Each wound tooth of a servo motor's stator needs an insulating cap on both ends, the same piece front and rear. Heights are from the end of the iron, radii from the shaft axis.

- Iron: tooth 4.8 mm wide, yoke from radius 26.8 mm. Two 1.5 mm holes at radius 28.6 mm, 4 mm off centre. Pegs at radii 20 and 27.6 mm stand 0.2 mm proud.
- Slot paper, 0.25 mm thick, runs 2 mm past the iron and needs backing there.
- Coil: 60 turns of 0.56 mm wire between radii 18.25 and 26.3 mm, up to 7.2 mm high.
- Two knurled 1 mm pins, 7 mm long, at radius 27.4 mm, 2.3 mm off centre. Their tips must end at 9.4 mm, through a board that rests at 7.5 mm.
- During assembly the next tooth's tongue slides past, 6.37 mm off centre at radius 28.5 mm.

The winding is cut off at 130 °C. Quantity: 240,000 a year.

The cap guides the wire, backs the paper and carries the pins, so it is moulded in one piece. Glass-filled flame-retardant PBT is stiff enough for winding tension. At the 130 °C cut-off it has little heat to spare.

A plinth 2.1 mm high continues the slot's faces, 0.1 mm higher than the paper's edge. On it lies a saddle with 1 mm rounds, so that the wire isn't bent over a sharp corner. Two guides hold the coil between them. The inner one is 5.7 mm high; the outer one is 7.5 mm, where the board rests. The outer guide is 12.4 mm wide, which lets the next tongue pass with 0.17 mm to spare.

Two 1.45 mm pegs locate the cap on the iron, and a blind slot underneath clears the proud pegs. The pin holes are 0.01 mm tight and end at 2.4 mm; a 7 mm pin standing on that floor ends at 9.4 mm. Around the pins the guide is cut down to 5.2 mm, for the wire's end.

The model, in FreeCAD:

```python
"""Tooth insulator."""

import math

import FreeCAD as App
import Part
from FreeCAD import Vector

INNER_DRAFT = 2
TOOTH_W = 4.8
YOKE_X = 26.8
SLOT_CORNER = 0.5
INTERLOCK_SPOTS = [(20, 0), (27.6, 0)]
PEG_SPOTS = [(28.6, -4), (28.6, 4)]
LINER_T = 0.25
LINER_LAP = 2  # past each end of the stack, over the insulator's plinth
LINER_X = 17.75  # its back toward the tooth's shoe
PLINTH_H = LINER_LAP + 0.1
SADDLE_R = 1
INTERLOCK_ROOM = (2, 0.9)  # blind, under the insulator
GUIDE_X = (17.1, 28.9)  # backs of the inner and the outer coil guide
GUIDE_H = (5.7, 7.5)
GUIDE_WIDTHS = (8.4, 12.4)  # the next segment's tongue slides past the outer one
POST = (2.4, 5.2)  # width and top of the seats for the winding pins
FOOT_X = 29.7
PEG = (1.45, 2)
MOULD_DRAFT = 0.6
COIL_FROM = 18.25
COIL_TO = 26.3
COIL_ENDS = [(27.4, -2.3), (27.4, 2.3)]  # pins for its start and finish
WINDING_PIN = (1, 7)
WINDING_PIN_PRESS = 0.01  # over its knurl; it stands on the floor of its hole
BOARD_T = 1.2
PIN_STANDS = 0.7  # behind the board
PIN_FLOOR = GUIDE_H[1] + BOARD_T + PIN_STANDS - WINDING_PIN[1]


def both_sides(side):
    """A closed outline from its half at +y."""
    half = [(x, -y) for x, y in side]
    return half + side[::-1] + half[:1]


def plinth_outline():
    """It carries the iron's slot faces on, for the liners to lie against."""
    inner, outer = (width / 2 for width in GUIDE_WIDTHS)
    points = both_sides([
        (GUIDE_X[0], inner),
        (LINER_X, inner),
        (LINER_X, TOOTH_W / 2),
        (YOKE_X, TOOTH_W / 2),
        (YOKE_X, outer),
        (GUIDE_X[1], outer),
        (FOOT_X, outer - GUIDE_X[1] + YOKE_X),
    ])
    return Part.Face(Part.makePolygon([Vector(x, y, 0) for x, y in points]))


def saddle_outline():
    """Upper half of a slot, standing on the plinth."""
    y = TOOTH_W / 2 + LINER_T
    flat = y - SADDLE_R
    top = PLINTH_H + SADDLE_R
    bend = SADDLE_R * math.sqrt(0.5)
    right = Vector(LINER_X, y, PLINTH_H)
    right_top = Vector(LINER_X, flat, top)
    left_top = Vector(LINER_X, -flat, top)
    left = Vector(LINER_X, -y, PLINTH_H)
    edges = [
        Part.LineSegment(left, right),
        Part.Arc(right, Vector(LINER_X, flat + bend, PLINTH_H + bend), right_top),
        Part.LineSegment(right_top, left_top),
        Part.Arc(left_top, Vector(LINER_X, -flat - bend, PLINTH_H + bend), left),
    ]
    return Part.Face(Part.Wire([edge.toShape() for edge in edges]))


def rectangle(x, y, length, width, z):
    """Wire of a rectangle about (x, y)."""
    dx, dy = length / 2, width / 2
    corners = [(x - dx, y - dy), (x + dx, y - dy), (x + dx, y + dy), (x - dx, y + dy), (x - dx, y - dy)]
    return Part.makePolygon([Vector(px, py, z) for px, py in corners])


def slot(x1, x2, r, z):
    """Wire of a slot along x, between the centres of its ends."""
    a, b = Vector(x1, -r, z), Vector(x2, -r, z)
    c, d = Vector(x2, r, z), Vector(x1, r, z)
    edges = [
        Part.LineSegment(a, b),
        Part.Arc(b, Vector(x2 + r, 0, z), c),
        Part.LineSegment(c, d),
        Part.Arc(d, Vector(x1 - r, 0, z), a),
    ]
    return Part.Wire([edge.toShape() for edge in edges])


def make_tooth_insulator(hollows=True):
    """End cap of a tooth: a closed saddle for the end turns between two coil guides, on a plinth with two pegs into the stack."""
    mould_slope = math.tan(math.radians(MOULD_DRAFT))
    inner_slope = math.tan(math.radians(INNER_DRAFT))

    plinth = plinth_outline().extrude(Vector(0, 0, PLINTH_H))
    corners = [
        e for e in plinth.Edges
        if abs(e.CenterOfMass.z - PLINTH_H / 2) < 1e-6
        and abs(abs(e.CenterOfMass.y) - TOOTH_W / 2) < 1e-6
    ]
    plinth = plinth.makeFillet(SLOT_CORNER, corners)

    saddle = saddle_outline().extrude(Vector(YOKE_X - LINER_X, 0, 0))

    guides = []
    for back, face, width, high in zip(GUIDE_X, (COIL_FROM, COIL_TO), GUIDE_WIDTHS, GUIDE_H):
        x1, x2 = sorted((back, face))
        y = width / 2
        height = high - PLINTH_H
        inset = height * mould_slope
        # a wedge narrows along y, so it is stood up afterwards
        guide = Part.makeWedge(
            x1, 0, -y, -y + inset, x1 + inset,
            x2, height, y, y - inset, x2 - inset,
        )
        guide.rotate(Vector(0, 0, 0), Vector(1, 0, 0), 90)
        guide.translate(Vector(0, 0, PLINTH_H))
        guides.append(guide)

    cap = plinth.multiFuse([saddle] + guides).removeSplitter()

    # room for the wire round each pin
    spread = 2 * GUIDE_H[1] * mould_slope
    rooms = [
        Part.makeLoft([
            rectangle(x, y, 2 * POST[0], POST[0], POST[1]),
            rectangle(x, y, 2 * POST[0] + spread, POST[0] + spread, POST[1] + GUIDE_H[1]),
        ], True, True)
        for x, y in COIL_ENDS
    ]
    for room in rooms:
        cap = cap.cut(room)

    pegs = [
        Part.makeCone(PEG[0] / 2, PEG[0] / 2 - PEG[1] * inner_slope, PEG[1], Vector(x, y, 0), Vector(0, 0, -1))
        for x, y in PEG_SPOTS
    ]
    cap = cap.multiFuse(pegs).removeSplitter()

    if hollows:
        for x, y in COIL_ENDS:
            cap = cap.cut(Part.makeCylinder(
                (WINDING_PIN[0] - WINDING_PIN_PRESS) / 2, POST[1] - PIN_FLOOR, Vector(x, y, PIN_FLOOR)
            ))
        x1, x2 = (x for x, _ in INTERLOCK_SPOTS)
        r = INTERLOCK_ROOM[0] / 2
        depth = INTERLOCK_ROOM[1]
        cap = cap.cut(Part.makeLoft([
            slot(x1, x2, r, 0),
            slot(x1, x2, r - depth * inner_slope, depth),
        ], True, True))
    return cap


result = make_tooth_insulator()
Part.show(result)
```
